The lid closes a small greased gearbox and carries the wheel side of its output shaft, with up to 14 N on that bearing. Measured along the shaft from the box's far face, it meets the base at z = 8.75 and its outer face is at z = 18.8; the shaft is 5.4 mm with a collar ending at z = 17.5, the wheel's hub begins at z = 19.8, and a 2 mm gear pin at x = -11.25 ends at z = 19.2, where a 4 mm locating stud must stand 2 mm proud. The base offers 1.6 x 2.5 mm pegs at (8.5, ±8.5) and (-24.4, ±9.3) and 2.2 mm tapping screws at (-23, ±4.8) reaching z = 15; M3 screws pass at (-20.5, ±8.75), half of a 20.1 x 15.1 mm motor lies behind x = -26.3 at z = 8.75 under a strap that catches at x = -32, and 100,000 lids are needed yearly.

The pin ends 0.4 mm beyond the outer face, so the locating stud does a second job: its blind socket houses the pin's tip and keeps the pin shut in.

The part is injection-moulded in ABS with 1.2 mm walls. That wall alone is a short bearing, so a raised ring adds 0.6 mm. It ends 0.4 mm short of the wheel's hub. Inside the lead-in 5.4 x 1.5 mm remains, so 14 N is 1.7 MPa, low enough for a plain bore of 5.6 mm. The inside face stops the shaft's collar with 0.1 mm of float.

Peg holes taper from 1.76 to 1.64 mm, so the lid finds its place as it closes. The rear pair run on to the outer wall and core out the thick corners. The tapping screws reach 6.25 mm into pilot holes that taper from 1.8 to 1.6 mm.

A cradle takes the motor's upper half, and a ramped hook holds the strap.

The model, in CadQuery:

```python
"""Case lid."""

import math
import cadquery as cq

DRAFT = 0.6  # degrees, on moulded walls
SLOPE = math.tan(math.radians(DRAFT))
LEAD_IN = 0.3
CASE_W, CASE_T, CASE_WALL = 22.5, 18.8, 1.2
CASE_NOSE, CASE_BACK, CASE_CORNER = 11.2, -26.3, 5
SPLIT = 8.75  # the halves meet on the motor's axis
NECK_END, NECK_D = -37.5, 22.4
MOUNT_X, MOUNT_PITCH, MOUNT_HOLE, MOUNT_BOSS = -20.5, 17.5, 3.1, 5
CASE_SCREW_X = -23
CASE_SCREW_PITCH = 9.6
PEGS = [(x, side * y) for x, y in ((8.5, 8.5), (-24.4, 9.3)) for side in (-1, 1)]
PEG_D, PEG_H = 1.6, 2.5
BOSS_WEB, BOSS_WEB_X, BOSS_WEB_PITCH = (4, 3), -24, 14  # joins the three bosses in each rear corner fully to one another and to the wall
HOOK_X, HOOK_L, HOOK_W, HOOK_H = -32, 3, 3, 1.8
STUD_D, STUD_H = 4, 2  # locating stud on the lid, which also seats the gear pin
PIN_D = 2
PIN_SOCKET = 2.04
MODULE = 0.5
SMALL_TEETH = 15
LARGE_TEETH = 30
PIN_X = -MODULE * (SMALL_TEETH + LARGE_TEETH) / 2
RUN = 0.2  # running clearance on a diameter
SHAFT_D = 5.4
CAN_D = 20.1
CAN_FLATS = 15.1
CAN_L = 20
BOSS_D = 6.1
BOSS_H = 1.6


def pair(x, pitch):
    """Two points at x, either side of the centre line."""
    return [(x, -pitch / 2), (x, pitch / 2)]


def cones(points, z, bottom_r, top_r, height):
    """Upright cones that stand on the points at height z."""
    return (
        cq.Workplane("XY", origin=(0, 0, z))
        .pushPoints(points)
        .eachpoint(lambda loc: cq.Solid.makeCone(bottom_r, top_r, height).moved(loc), True)
    )


def flatted(d, across):
    """A circle with two flats, which face +Y and -Y."""
    return cq.Sketch().circle(d / 2).rect(2 * d, across, mode="i")


def case_plan(inset):
    return (
        cq.Sketch()
        .push([((CASE_NOSE + CASE_BACK) / 2, 0)])
        .rect(CASE_NOSE - CASE_BACK - 2 * inset, CASE_W - 2 * inset)
        .reset()
        .vertices(">X")
        .fillet(CASE_CORNER - inset)
        .reset()
    )


def case_half(depth):
    """What both halves share: gear room, bosses, motor cradle and strap hook. It rises from the split on z = 0."""
    room_h = depth - CASE_WALL
    widening = SLOPE * room_h
    room = (
        cq.Workplane("XY")
        .placeSketch(case_plan(CASE_WALL))
        .extrude(room_h, taper=DRAFT)
        .cut(cones(pair(MOUNT_X, MOUNT_PITCH), 0, MOUNT_BOSS / 2, MOUNT_BOSS / 2 + widening, room_h))
        .cut(cones(pair(CASE_SCREW_X, CASE_SCREW_PITCH), 0, 2.3, 2.3 + widening, room_h))
        .cut(cones(PEGS[:2], 0, 1.9, 1.9 + widening, room_h))
        .cut(cones(PEGS[2:], 0, 2.7, 2.7 + widening, room_h))
        .cut(
            cq.Workplane("XY")
            .pushPoints(pair(BOSS_WEB_X, BOSS_WEB_PITCH))
            .box(*BOSS_WEB, room_h, centered=(True, True, False))
        )
    )
    neck = (
        cq.Workplane("YZ", origin=(NECK_END, 0, 0))
        .placeSketch(flatted(NECK_D, 2 * SPLIT))
        .extrude(CASE_BACK + 1 - NECK_END)
        .intersect(cq.Workplane("XY").rect(-2 * NECK_END, 2 * NECK_D).extrude(depth + 1, taper=DRAFT))
    )
    cradle = (
        cq.Workplane("YZ", origin=(NECK_END - 1, 0, 0))
        .placeSketch(flatted(CAN_D + 0.1, CAN_FLATS + 0.1))
        .extrude(CASE_BACK + 2 - NECK_END)
        .intersect(
            cq.Workplane("XY", origin=(CASE_BACK + widening - CAN_L / 2, 0, 0))
            .rect(CAN_L, 2 * NECK_D)
            .extrude(depth + 1, taper=DRAFT)
        )
    )
    # seat for the motor's front boss
    seat_l = 2 * BOSS_H + 0.6
    seat = cq.Workplane("YZ", origin=(CASE_BACK - seat_l / 2, 0, 0)).circle(BOSS_D / 2 + 0.05).extrude(seat_l)
    # hook with a ramp toward the motor
    hook = (
        cq.Workplane("XZ", origin=(0, HOOK_W / 2, 0))
        .polyline([
            (HOOK_X, SPLIT),
            (HOOK_X, SPLIT + HOOK_H),
            (HOOK_X - 1, SPLIT + HOOK_H),
            (HOOK_X - HOOK_L, SPLIT),
        ])
        .close()
        .extrude(HOOK_W)
    )
    return (
        cq.Workplane("XY")
        .placeSketch(case_plan(0))
        .extrude(depth, taper=DRAFT)
        .edges(">Z")
        .edges("not <X")
        .fillet(0.5)
        .union(neck)
        .cut(room)
        .cut(cradle)
        .cut(seat)
        .cut(cones(pair(MOUNT_X, MOUNT_PITCH), 0, MOUNT_HOLE / 2 + SLOPE * depth, MOUNT_HOLE / 2, depth))
        .union(hook)
    )


ceiling = CASE_T - CASE_WALL
lid = (
    case_half(CASE_T - SPLIT)
    .translate((0, 0, SPLIT))
    # ring that lengthens the wheel's bearing
    .union(cones([(0, 0)], CASE_T, 4.5, 4.3, 0.6))
    .union(cq.Workplane("XY", origin=(PIN_X, 0, CASE_T)).circle(STUD_D / 2).extrude(STUD_H))
)

# shaft hole and pin socket, sunk upward from the ceiling
lid = (
    lid.copyWorkplane(cq.Workplane("YX", origin=(0, 0, ceiling)))
    .pushPoints([(0, 0)])
    .cskHole(SHAFT_D + RUN, SHAFT_D + RUN + 2 * LEAD_IN, 90, depth=3)
    .pushPoints([(0, PIN_X)])
    .cskHole(PIN_SOCKET, PIN_D + 2 * LEAD_IN, 90, depth=STUD_H)
)

lid = (
    lid.cut(cones(PEGS, SPLIT, PEG_D / 2 + 0.08, PEG_D / 2 + 0.02, 2 * PEG_H))
    # the rear peg holes run on to the wall and core out the corners
    .cut(cones(PEGS[2:], SPLIT + 2 * PEG_H, PEG_D / 2 + 0.02, PEG_D / 2 - 0.02, ceiling - SPLIT - 2 * PEG_H))
    .cut(cones(pair(CASE_SCREW_X, CASE_SCREW_PITCH), SPLIT, 0.9, 0.8, ceiling - SPLIT - 1))
)

result = lid
```
